Three flat joints on a motor need the same seal: under a 41.5 mm square pedestal, between that pedestal and its socket, and under a second socket. That makes 60,000 a year.

All dimensions are from the joint's centre. The sockets have 39 mm square flanges and a 24 mm body that passes through. The pedestal's foot is hollow: it has a round well 34 mm across, and two bays of 36.5 x 21 mm that cross at the centre. Under the pedestal, an earth lug reaches 12.5 mm from the centre, and must lie on bare metal. The spring washer on top of the lug reaches 13 mm. Four M3 screws stand on a 31 mm square. At the pedestal's two faces, each screw has a round metal boss, 5.4 mm across and 0.8 mm high, which must touch the part opposite.

The joints meet oil mist and water jets.

One shape for all three joints means one die and one part to stock. NBR sheet stands oil, and a steel-rule die cuts it cleanly.

The sheet is 1 mm thick. The bosses stop the squeeze at 0.8 mm, or 20 %. At the second socket there are no bosses, so the screws' torque sets it there.

The outline is 41 mm square with 2.5 mm corners, just inside the pedestal's foot. The 26 mm opening clears the socket's body by 1 mm and the earth lug by 0.5 mm. The lug's spring washer just reaches the opening's edge. That does no harm, as the rubber there lies free in the pedestal's well.

The screw holes are 5.8 mm, 0.2 mm clear of the bosses all round, so no rubber is trapped under them. Between each of these holes and the opening, 6 mm of rubber remains. Under the pedestal's hollow foot, only 2 mm of that is pressed, and 2.25 mm along the sides. The seal there is thus about twice as wide as the sheet is thick.

The model, in build123d:

```python
"""Socket gasket."""

from build123d import *

CORNERS = ((1, 1), (-1, 1), (-1, -1), (1, -1))
GASKET_T = 1
PEDESTAL_W = 41
SOCKET_PITCH = 31
SOCKET_HOLE = 26
PEDESTAL_BOSS_D = 5.4  # bare bosses reach through the gaskets: they earth the pedestal and set the squeeze
SOCKET_SCREWS = [(sx * SOCKET_PITCH / 2, sy * SOCKET_PITCH / 2) for sx, sy in CORNERS]

with BuildPart() as part:
    with BuildSketch():
        RectangleRounded(PEDESTAL_W, PEDESTAL_W, 2.5)
        Circle(SOCKET_HOLE / 2, mode=Mode.SUBTRACT)
        with Locations(*SOCKET_SCREWS):
            Circle(PEDESTAL_BOSS_D / 2 + 0.2, mode=Mode.SUBTRACT)
    extrude(amount=GASKET_T)

result = part.part
```
